Two soft TPE tubes meet end to end above a flask cap, and this part joins them for good without glue or any narrowing of their 3.2 mm bore. Measured up the axis from the top of the cap's boss, the cap's spout tapers from 6.6 mm at the boss to 6 mm at its end, 30 mm up. The transfer line, 6.35 mm outside, starts at 31.5 mm. It should leave the cap leaning about 35° to one side, without a kink at the joint. The joint carries 0.5 bar and a 15 N tug on the line; 30,000 are wanted each year.

Because both tubes are TPE, a sleeve of the same material injected over them melts into their surfaces. A loose pin through both keeps the bore at 3.2 mm, and the melt fills the 1.5 mm gap between their ends.

The sleeve starts 21.5 mm above the boss and grips the last 8.5 mm of the spout. That is the shorter bond: about 160 mm², so 15 N gives 0.09 MPa. The rest of the spout stays free to bend.

On the other side it holds the line for about 35 mm, through a 36° bend on a 34 mm radius that sets the lean and keeps the hose from kinking at the splice. The mould parts in the plane of that bend.

At 9.5 mm outside, the wall over the line is about 1.6 mm. A nose 7.8 mm across and 1.2 mm long ends it, so the stiffness drops in a step before the bare hose.

The model, in build123d:

```python
"""Sleeve. Its lower end is at z = 0, 21.5 mm above the top of the cap's boss.
CEILING_Z, SEAL_Z and SLEEVE_Z count from the cap's open lower end, and BOSS_Z from SEAL_Z."""

from build123d import *

CEILING_Z = 22.5
FLANGE_T = 2
SEAL_Z = CEILING_Z - FLANGE_T
BOSS_Z = 6.5
SPOUT_D = 6.6
SPOUT_TIP_D = 6
TUBE_D = 6.35
TUBE_BORE = 3.2
SLEEVE_Z = 48.5
SLEEVE_LEAD = 15.5
SLEEVE_BEND = (0, 36, 34)
SLEEVE_TAIL = 6.5
SLEEVE_BUTT, SPLICE_GAP = 10, 1.5  # the line starts inside the sleeve, whose melt fuses its end to the spout's
SPOUT_L = SLEEVE_Z + SLEEVE_BUTT - SPLICE_GAP - SEAL_Z - BOSS_Z
SLEEVE_D, SLEEVE_NOSE_D, SLEEVE_NOSE_L = 9.5, 7.8, 1.2


def follow(route):
    """The centre line of a route that starts along +z and bends toward +x, and the place at its end."""
    at, edges = Location(), []
    for row in route:
        if isinstance(row, tuple):
            turn, angle, radius = row
            arc = [at * Rot(0, 0, turn) * Pos(radius, 0, 0) * Rot(0, a, 0) * Pos(-radius, 0, 0) for a in (0, angle / 2, angle)]
            edges.append(Edge.make_three_point_arc(*(place.position for place in arc)))
            at = arc[-1]
        else:
            edges.append(Edge.make_line(at.position, (at * Pos(0, 0, row)).position))
            at = at * Pos(0, 0, row)
    return Wire(edges), at


def end_of(route):
    return follow(route)[1]


def tube(route, bore=0, d=TUBE_D):
    """Tubing along a route; without a bore, the room that it takes."""
    with BuildPart() as part:
        with BuildSketch():
            Circle(d / 2)
            if bore:
                Circle(bore / 2, mode=Mode.SUBTRACT)
        sweep(path=follow(route)[0])
    return part.part


def spout():
    """The room that the cap's soft spout takes, from the top of the boss."""
    return Solid.make_cone(SPOUT_D / 2, SPOUT_TIP_D / 2, SPOUT_L)


route = [SLEEVE_LEAD, SLEEVE_BEND, SLEEVE_TAIL]
with BuildPart() as sleeve:
    with BuildSketch():
        Circle(SLEEVE_D / 2)
    sweep(path=follow(route)[0])
    fillet(sleeve.faces().filter_by(GeomType.PLANE).edges(), 0.7)
    with BuildSketch(Plane(end_of(route))):
        Circle(SLEEVE_NOSE_D / 2)
    extrude(amount=SLEEVE_NOSE_L)
    # The rooms of spout and line, and the passage between them
    with Locations((0, 0, SEAL_Z + BOSS_Z - SLEEVE_Z)):
        add(spout(), mode=Mode.SUBTRACT)
    with Locations((0, 0, SLEEVE_BUTT)):
        add(tube([SLEEVE_LEAD - SLEEVE_BUTT, SLEEVE_BEND, SLEEVE_TAIL + SLEEVE_NOSE_L]), mode=Mode.SUBTRACT)
    Hole(TUBE_BORE / 2, SLEEVE_LEAD)

result = sleeve.part
```
